- Passes the motion of a robot's wrist gear on to the next link.
- Datum: the end of the next link's neck; depths run into the neck. The turning joint's housing starts 0.5 mm outside it.
- Neck: socket 80 mm diameter, 11.5 mm deep; eight radial M3 countersunk screws at 4.5 mm depth, from 22.5°; a hole in the floor for a 4 mm pin on a 72 mm circle at 100°. The floor is open inside 63 mm.
- Gear: a ring of 59.96 mm diameter ends at 4.5 mm depth. Sixteen M3 screws on a 54 mm circle go through it into threads behind.
- A cable tube, 11.96 mm outside and 9 mm inside, ends at 10.5 mm depth and turns with the gear.
- Gear grease must not get into the neck.
- Up to 70 N m. 1,000 a year.

All interfaces are round and share one axis, so the flange is turned, then drilled, tapped and reamed. It is 79.96 mm across and as long as the socket is deep, 11.5 mm.

A recess of 60 mm, 4.5 mm deep, centres the gear's ring. Below it stays a web of 7 mm, clamped by sixteen M3 screws. At 70 N m each carries 70 / (0.027 × 16) = 160 N, which the clamped face takes by friction.

In twist the radial screws carry 70 / (0.04 × 8) = 220 N each, in bending up to twice that. Their threads go 7 mm deep into the rim, and 2 mm of wall remains between the tapping holes and the recess. These short M3 threads are undone at every service, so I choose 7075-T6 over a softer alloy.

A face groove inside the screw circle takes an O-ring against the gear's ring, so grease stays behind. The tube is bonded into a 12 mm socket, 6 mm deep, with a 9 mm hole for its wires. A tight pin hole sets the angle to the neck.

The model, in CadQuery:

```python
"""Output flange small. z = 0 is the face of the turning joint's housing; the neck ends at z = -0.5 and runs toward -z."""

import math
import cadquery as cq

SEAM = 0.5  # running gap between two links
FIT = 0.04  # play of a pilot or a bonded seat, off the shaft
DOWEL_GRIP = 0.02  # a dowel's tight hole is reamed so much under
LEAD = 0.5  # lead-in chamfer
PITCH = {3: 0.5, 4: 0.7, 5: 0.8, 6: 1, 8: 1.25}
CLEARANCE = {3: 3.4, 4: 4.5, 5: 5.5, 6: 6.6, 8: 9}
REAMING = 0.1  # left on the diameter for a reamer


def around(count, first=0):
    return tuple(first + 360 * k / count for k in range(count))


def polar(radius, angle):
    return radius * math.cos(math.radians(angle)), radius * math.sin(math.radians(angle))


SPLINE_Z = -5  # back of an output flange's disc
TUBE_D = 12
TUBE_BORE = 9
TUBE_Z = -11
CORD, GROOVE_W, GROOVE_H = 1.5, 2, 1.15  # the O-rings of the grease rooms, squeezed by 23 %
DOWEL_IN = 4.5

spline_d = 60
o_ring = 45
flange_d = 80
flange_z = -12

# between the reducer and the output flange
screw_d, screw_pcd, screw_angles, screw_depth = 3, 54, around(16), 7

dowel_d, dowel_pcd, dowel_angle = 4, 72, 100

# the radial screws through the neck
radial_d, radial_angles, radial_back, radial_depth = 3, around(8, 22.5), 4.5, 7

# the disc and its neck, with the skirt that centres on the circular spline
skirt = cq.Workplane("XY", origin=(0, 0, SPLINE_Z)).circle(spline_d / 2).extrude(-SPLINE_Z)
part = (
    cq.Workplane("XY", origin=(0, 0, flange_z))
    .circle((flange_d - FIT) / 2)
    .circle(TUBE_BORE / 2)
    .extrude(-SEAM - flange_z)
    .cut(skirt)
    .faces("<Z or >Z")
    .edges()
    .chamfer(LEAD)
)

# the tube's mouth
mouth = cq.Workplane("XY", origin=(0, 0, TUBE_Z)).circle(TUBE_D / 2).extrude(SPLINE_Z - TUBE_Z)
part = (
    part.cut(mouth)
    .edges(cq.selectors.BoxSelector(
        (-TUBE_D, -TUBE_D, SPLINE_Z - 0.1), (TUBE_D, TUBE_D, SPLINE_Z + 0.1), boundingbox=True))
    .chamfer(LEAD)
)

# the O-ring's groove and the screws of the reducer
groove = (
    cq.Workplane("XY", origin=(0, 0, SPLINE_Z))
    .circle((o_ring + CORD + GROOVE_W) / 2)
    .circle((o_ring + CORD - GROOVE_W) / 2)
    .extrude(-GROOVE_H)
)
screws = (
    cq.Workplane("XY", origin=(0, 0, SPLINE_Z))
    .pushPoints([polar(screw_pcd / 2, angle) for angle in screw_angles])
    .circle(CLEARANCE[screw_d] / 2)
    .extrude(-screw_depth)
)
part = part.cut(groove).cut(screws)

# the hole that a dowel is pressed into
tight_d = dowel_d - DOWEL_GRIP
pilot_r = round(tight_d - REAMING, 1) / 2
pilot_depth = DOWEL_IN + 0.6
dowel_hole = (
    cq.Workplane("XZ", origin=(*polar(dowel_pcd / 2, dowel_angle), flange_z))
    .polyline([
        (0, 0),
        (tight_d / 2, 0),
        (tight_d / 2, DOWEL_IN),
        (pilot_r, DOWEL_IN),
        (pilot_r, pilot_depth),
        (0, pilot_depth + 0.6 * pilot_r),  # the point of the drill
    ])
    .close()
    .revolve(360, (0, 0), (0, 1))
)
part = part.cut(dowel_hole)

# radial threads
thread_start = (flange_d / 2, 0, -SEAM - radial_back)
core = (
    cq.Workplane("YZ", origin=thread_start)
    .circle((radial_d - PITCH[radial_d]) / 2)
    .extrude(-radial_depth - 2 * PITCH[radial_d])
)
thread = cq.Workplane("YZ", origin=thread_start).circle(radial_d / 2).extrude(-radial_depth).union(core)
for angle in radial_angles:
    part = part.cut(thread.rotate((0, 0, 0), (0, 0, 1), angle))

result = part
```
